The carrier keeps three acetal rollers evenly spaced as they circle a spindle in a tube pump, at about 320 rpm. Measured along the axis from the fixed plate behind them, the rollers occupy 0.2 to 8.3 mm. They are 11 mm in diameter with a 5.6 mm bore, their centres 6.96 mm from the axis, and need about 0.3 mm of radial freedom so that they rest on the spindle. The spindle ends at 9 mm in a 1.6 mm nose. The acetal pump head has a thrust face at 10.8 mm, with a 4.3 mm pilot hole from there to 15.4 mm; around the rotor it leaves a radius of 12.8 mm. No roller drags on the carrier with more than about 5 N. Rollers may get to 100 °C for minutes. Plan for 60,000 a year.

Rollers and head are both acetal, so the carrier is moulded in PA6: unlike plastics wear each other less.

It is a 20.6 mm disc, 1.6 mm thick, with three pins on one side and an axle on the other. The 5 mm pins give the rollers their 0.3 mm of freedom and stop 0.4 mm short of the plate. A 0.5 mm collar at each pin's foot takes the roller's end thrust and holds it off the disc.

The axle is 4 mm in diameter and 4 mm long, with 0.15 mm of radial play in the pilot. The disc has 0.2 mm to the thrust face. A 2.4 mm hole on the axis clears the spindle's nose and cores the axle. The pins are cored from the disc's side to walls of about 1.3 mm, so they don't sink.

The model, in OpenSCAD:

```openscad
// Carrier. z = 0 is the disc's face toward the rollers, 9 mm from the plate; z points away from the plate.

$fn = 96;

DRAFT = 0.6;
LEAN = tan(DRAFT);
SPINDLE_D = 2.98;
NOSE_D = 1.6;
ROLLER_D = 11;
ROLLER_L = 8.1;
ROLLER_BORE = 5.6;
SCAR = 0.5;  // room beside the running faces for the gates' scars
// carrier; its axle centres it in the head
PIN_D = 5;
DISC_D = 20.6;
DISC_T = 1.6;
AXLE_D = 4;
AXLE_L = 4;
ORBIT = (SPINDLE_D + ROLLER_D) / 2 - 0.03;  // a roller is drawn this far into the spindle, on which the squeezed tube presses it
EPS = 0.01;

r = AXLE_D / 2;
end = DISC_T + AXLE_L;

module pins() {
    for (i = [0:2])
        rotate(-90 + i * 120)
            translate([ORBIT, 0, 0])
                children();
}

// A round post or core pin that narrows from z0 toward z1; its wide end runs on by EPS.
module post(d, z0, z1) {
    l = abs(z1 - z0);
    translate([0, 0, z0])
        mirror([0, 0, z1 < z0 ? 1 : 0])
            translate([0, 0, -EPS])
                cylinder(h = l + EPS, r1 = d / 2 + EPS * LEAN, r2 = d / 2 - l * LEAN);
}

// pin and thrust collar
module pin() {
    post(PIN_D, 0, -ROLLER_L - SCAR);
    post(ROLLER_BORE + 0.9, 0, -SCAR);
}

module pin_core() {
    post(PIN_D - 2.6, DISC_T, 1.2 - ROLLER_L);
}

module axle() {
    rotate_extrude()
        polygon([
            [0, DISC_T - EPS],
            [r, DISC_T - EPS],
            [r, DISC_T],
            [r - 0.03, end - 1],
            [r - 0.8, end],
            [0, end]
        ]);
}

module carrier() {
    difference() {
        union() {
            cylinder(h = DISC_T, d = DISC_D);
            axle();
            pins() pin();
        }
        post(NOSE_D + 0.8, 0, end - 1.8);  // cores the axle and clears the spindle's nose
        pins() pin_core();
    }
}

carrier();
```
